Six push buttons on a robot's frame each release one brake by hand, and a press by accident would let an arm drop, so this piece must keep a leaning body or a swinging hose off them while a fingertip still gets in. The buttons stand in a row at 18 mm pitch on a 3 mm steel cover 192 mm wide; each has a rubber boot 16 mm across at its foot and 4.2 mm high, and the row lies 50 mm above the cover's lower edge. It works in oil mist and hose water, and 300 are needed a year.

Anything flat that leans on the cover has to meet steel before it meets rubber. A frame of 6.35 mm plate does that by thickness alone: it stands 2.1 mm above the boots.

One slot, 112 × 20 mm, surrounds the whole row. The boots take up 106 × 16 mm, so they have 3 mm at the ends and 2 mm at the sides, and a fingertip can press between the long edges.

The outline is 144 × 34 mm with R 6 corners, which leaves rails 7 mm wide. Two M3 screws, 128 mm apart, hold it to the cover, each with 6.4 mm of metal between its hole and both the slot and the end.

S355 is laser cut, the two 3.2 mm holes are drilled, and the piece is painted against the wet.

The model, in build123d:

```python
"""Button guard. Stands higher than the brake release buttons"""

from build123d import *

CLEARANCE = {3: 3.2, 5: 5.5, 6: 6.6, 8: 9, 10: 11, 12: 13.5, 16: 17.5, 20: 22, 24: 26}
STRAP = 6.35


def oblong(size, at=Location()):
    """A rectangle: width, height and, if given, corner radius."""
    with BuildSketch(Plane(at)) as sketch:
        RectangleRounded(*size) if len(size) > 2 else Rectangle(*size)
    return sketch.sketch


def plate(size, thickness, *holes):
    """A round plate (diameter) or an oblong one (width, height, radius), with sets of holes (diameter, places)."""
    with BuildPart() as piece:
        with BuildSketch():
            add(oblong(size)) if isinstance(size, tuple) else Circle(size / 2)
            for d, places in holes:
                with Locations(*places):
                    RectangleRounded(*d, mode=Mode.SUBTRACT) if isinstance(d, tuple) else Circle(d / 2, mode=Mode.SUBTRACT)
        extrude(amount=thickness)
    return piece.part


CENTRE = [(0, 0)]
GUARD = (144, 34, 6)
GUARD_SLOT = (112, 20, 9)
GUARD_SCREWS = [(-64, 0), (64, 0)]

result = plate(GUARD, STRAP, (GUARD_SLOT, CENTRE), (CLEARANCE[3], GUARD_SCREWS))
```
